Each side bogie of a six-wheel rover is a 20 mm aluminium plate that swings ±23° on a fixed axle. The plate alone is too thin to guide it. Design the bearing housing.

Datum: the plate's outer face, on the axle's axis; z inboard.
- Plate: 32 mm bore, H7.
- Axle: 19.93 mm before its nickel plating, fixed.
- Two flanged composite bushes: 23 mm outside, for an H7 bore, 15 mm long below a flange 30 mm across and 1.5 thick, with a rounded bend under the flange.
- Thrust faces stand at z -5.75 and z 41.75. The bogie needs about 0.5 mm of end play between them.
- Weight on the pivot: 232 N. A wheel that slides sideways into a kerb tilts it with about 128 N·m.
- Soil and dew; four a year.

Tilt decides the length. The thrust faces leave 47.5 mm; less two flanges and the play, the hub is 44 mm long. That puts the bushes' middles 29 mm apart, so 128 N·m presses each with 4.4 kN, or about 15 MPa on its 20 x 15 mm. Back to back in the 20 mm plate they would not even fit.

It is turned from 6061-T6 and bored right through in one chucking, so that the two bushes line up, then anodised. The part in the plate measures 32.04 mm, a press fit, and a 38 mm rim stops it on the outer face. Beyond the plate it drops to 31.6 mm, so that the long end slides through freely before the press begins.

Both ends of the 23 mm bore have a 1.5 mm chamfer to clear the bend under the bush's flange. The press narrows the bore by roughly 0.025 mm round the outer bush, and the running clearance has to allow for that. In an H7 bore the bush measures 20.01 mm or more inside; less 0.025 and the 19.93 mm axle, that leaves 0.055 mm, or about 0.04 once the axle is plated.

The model, in build123d:

```python
"""Pivot hub. z = 0 is the rim's outer face, 4 mm outboard of the plate's outer face; z runs inboard."""

from build123d import *

LEAD_IN = 0.5
THICK_PLATE = 20
FLANGED_BUSH_COMPOSITE_OD = 23  # housing bore
FLANGED_BUSH_COMPOSITE_WALL = 1.5  # wall and flange thickness
BUSH_D = FLANGED_BUSH_COMPOSITE_OD
BUSH_FLANGE_T = FLANGED_BUSH_COMPOSITE_WALL
PIVOT_HUB_D = 32
PIVOT_HUB_L = 44
PIVOT_RIM_D = 38
PIVOT_RIM_T = 4
PIVOT_PRESS = 0.04


def outline(*corners):
    """A polygon; a third number rounds that corner."""
    with BuildSketch() as sketch:
        Polygon(*[c[:2] for c in corners], align=None)
        for x, y, radius in (c for c in corners if len(c) > 2 and c[2]):
            fillet(sketch.vertices().sort_by_distance((x, y, 0))[0], radius)
    return sketch.sketch


def section(*corners):
    """Half section of a round piece as (radius, z); a third number chamfers that corner."""
    points = []
    for before, corner, after in zip(corners[-1:] + corners[:-1], corners, corners[1:] + corners[:1]):
        here = Vector(corner[:2])
        cut = [here + (Vector(other[:2]) - here).normalized() * corner[2] for other in (before, after)] if len(corner) > 2 else [here]
        points += [(round(p.X, 3), round(p.Y, 3)) for p in cut]
    return points


def turned(points, mode=Mode.ADD):
    revolve(Plane.XZ * outline(*points), Axis.Z, mode=mode)


PIVOT_HUB = section((BUSH_D / 2, 0, BUSH_FLANGE_T), (PIVOT_RIM_D / 2, 0, LEAD_IN), (PIVOT_RIM_D / 2, PIVOT_RIM_T), ((PIVOT_HUB_D + PIVOT_PRESS) / 2, PIVOT_RIM_T), ((PIVOT_HUB_D + PIVOT_PRESS) / 2, PIVOT_RIM_T + THICK_PLATE),
                    (PIVOT_HUB_D / 2 - 0.2, PIVOT_RIM_T + THICK_PLATE + 1), (PIVOT_HUB_D / 2 - 0.2, PIVOT_HUB_L, LEAD_IN), (BUSH_D / 2, PIVOT_HUB_L, BUSH_FLANGE_T))

with BuildPart() as hub:
    turned(PIVOT_HUB)

result = hub.part
```
